- Connects a robot's shoulder joint to the tube of its upper arm.
- Datum: the seat at the bottom of the joint's port; z runs up the arm.
- Port: bore 130 mm, 13 mm deep, 147 mm outside behind its neck. Sixteen M5 countersunk screws come in radially at z = 6, the first at 11.25°. A 5 mm slot at 0° sets the angle.
- A soft ring and band fill the space round the neck up to z = 14.
- Tube: 116 mm outside, 3 mm wall, raw drawn bore, starting at z = 114.5. A 4 mm pin at −90°, z = 129, fixes length and twist.
- Loose cable cores pass through the middle.
- Load: 450 N m, in bending or in twist.
- Seen and touched by users; painted arm.
- 300 a year.

Everything about this piece is round except its holes, so it is turned from hollow 6061 bar, with the radial threads and pin holes cut in a jig.

The spigot is 129.88 mm across with a 7 mm wall, enough for 1.4 diameters of M5 thread. The moment loads the worst screw by about 4 × 450 / (16 × 0.13) = 865 N. A reamed hole takes the pin that meets the port's slot.

Outside, it keeps the port's 147 mm for 16 mm, then narrows in two easy arcs to the tube's 116 mm, with no step to catch a sleeve.

A lap 30 mm long and 109.6 mm across enters the tube and leaves 0.4 mm on the diameter for epoxy in the rough bore. It is the thinnest section, 3 mm: 450,000 / 26,000 = 17 MPa. The twist puts only 0.8 MPa on the bond. The bore stays open for the cores.

CAD program (CadQuery, mm):

```python
"""Upper arm foot. The port's seat, from which the brief measures, lies at z = 1 here."""

import cadquery as cq

LAP_BOND = 0.4
LEAD = 0.5  # lead-in chamfer
EDGE_BREAK = 0.3  # cut edges that a hand meets are chamfered so much, or tumbled

# The large joint
port_d = 147
ring, band = 5, 10
spigot, play = 130, 0.12
radial = (16, 5)  # count and thread of the neck's screws
pin = 5  # diameter of the clocking pin
gap = ring + band
neck = gap - 1

UPPER_D = 116
UPPER_WALL = 3
FLARE_H = 100
FLARE_STRAIGHT = 16
LAP = 30
CROSS_PIN = 4  # diameter; one at each end of a tube, flush with its outside, sets the length and twist of the link
SPIGOT_WALL = 7
UPPER_PIN = -90


def radial_hole(d, z, angle):
    """A hole from the axis out through the wall."""
    return (
        cq.Workplane("YZ", origin=(0, 0, z))
        .circle(d / 2)
        .extrude(port_d / 2)
        .rotate((0, 0, 0), (0, 0, 1), angle)
    )


lap = (UPPER_D - 2 * UPPER_WALL - LAP_BOND) / 2
r = (spigot - play) / 2
bore, start, top = spigot / 2 - SPIGOT_WALL, gap + FLARE_STRAIGHT, gap + FLARE_H
step, run = (port_d - UPPER_D) / 4, (top - 4 - start) / 2

foot = (
    cq.Workplane("XZ")
    .moveTo(bore, 1 + LEAD)
    .lineTo(bore + LEAD, 1)
    .lineTo(r - LEAD, 1)
    .lineTo(r, 1 + LEAD)
    .lineTo(r, gap)
    .lineTo(port_d / 2 - EDGE_BREAK, gap)
    .lineTo(port_d / 2, gap + EDGE_BREAK)
    .lineTo(port_d / 2, start)
    .tangentArcPoint((port_d / 2 - step, start + run), relative=False)
    .tangentArcPoint((UPPER_D / 2, top - 4), relative=False)
    .lineTo(UPPER_D / 2, top - EDGE_BREAK)
    .lineTo(UPPER_D / 2 - EDGE_BREAK, top)
    .lineTo(lap, top)
    .lineTo(lap, top + LAP - LEAD)
    .lineTo(lap - LEAD, top + LAP)
    .lineTo(lap - 3, top + LAP)
    .lineTo(lap - 3, top - 8)
    .lineTo(bore, start + run + 8)
    .close()
    .revolve(360, (0, 0, 0), (0, 1, 0))
)

# The threads for a neck's screws in the spigot that it holds, and the hole for its clocking pin
count, m = radial
for k in range(count):
    foot = foot.cut(radial_hole(m, neck / 2, (k + 0.5) * 360 / count))
foot = foot.cut(radial_hole(pin - 0.01, neck / 2, 0))

# For the cross pin, which is pressed into the lap
foot = foot.cut(radial_hole(CROSS_PIN - 0.01, top + LAP / 2, UPPER_PIN))

result = foot
```
